The job is to hold a 20 g camera on a robot's head so that it can be tilted by hand, 20 degrees up or down, and then stays there over bumps. The camera is 33.5 mm wide, 25.5 high and 14 deep, with an M2 thread in the middle of each side and a 0.3 mm nylon washer on each; its tilt axis lies 20 mm above a flat seat, from which one M3 stud rises 6 mm midway between the sides. Knocks of 10 N on the camera have to be borne, and ten are built each year.

Friction has to hold the angle, so the holder is a U whose arms can be squeezed against the camera by its two side screws. A strip of 5052 aluminium, 1.5 mm thick and 8 mm wide, is cut by laser and bent twice; it springs enough to close on the washers.

The inside is 34.1 mm, the camera plus its two washers, so the arms stand straight when clamped. They have 2.2 mm holes at 20 mm height and round ends of 4 mm radius. The level camera's underside is then 7.25 mm above the seat, 1.25 mm clear of the stud, which stops the tilt at about 20 degrees.

One 3.4 mm hole in the base takes the stud. A sideways knock is the worst: even if one arm takes it alone, 10 N x 20 mm over 8 x 1.5² / 6 = 3 mm³ gives 67 MPa, about a third of this sheet's yield.

CAD program (CadQuery, mm):

```python
"""Stirrup."""

import cadquery as cq

M3_CLEAR = 3.4
NECK_TOP = 142.5
STIRRUP_W = 8
STIRRUP_T = 1.5
STIRRUP_HOLE = 2.2
CAMERA_Z = 162.5
CAMERA_W = 33.5
TILT_WASHER_T = 0.3
STIRRUP_INSIDE = CAMERA_W + 2 * TILT_WASHER_T


def bent_strip(inside, height, width, thickness):
    """A strip bent to a U, at an inside radius of one thickness."""
    low = (True, True, False)
    outer = (
        cq.Workplane("XY")
        .box(width, inside + 2 * thickness, height, centered=low)
        .edges("|X and <Z")
        .fillet(2 * thickness)
    )
    inner = (
        cq.Workplane("XY", origin=(0, 0, thickness))
        .box(2 * width, inside, height, centered=low)
        .edges("|X and <Z")
        .fillet(thickness)
    )
    return outer.cut(inner)


t, pivot = STIRRUP_T, CAMERA_Z - NECK_TOP
outline = (
    cq.Workplane("XZ")
    .moveTo(-STIRRUP_W / 2, 0)
    .lineTo(STIRRUP_W / 2, 0)
    .lineTo(STIRRUP_W / 2, pivot)
    .threePointArc((0, pivot + STIRRUP_W / 2), (-STIRRUP_W / 2, pivot))
    .close()
    .moveTo(0, pivot)
    .circle(STIRRUP_HOLE / 2)
    .extrude(STIRRUP_INSIDE, both=True)
)
stirrup = (
    bent_strip(STIRRUP_INSIDE, pivot + STIRRUP_W, STIRRUP_W, t)
    .intersect(outline)
    .cut(cq.Workplane("XY").circle(M3_CLEAR / 2).extrude(t))
)

result = stirrup
```
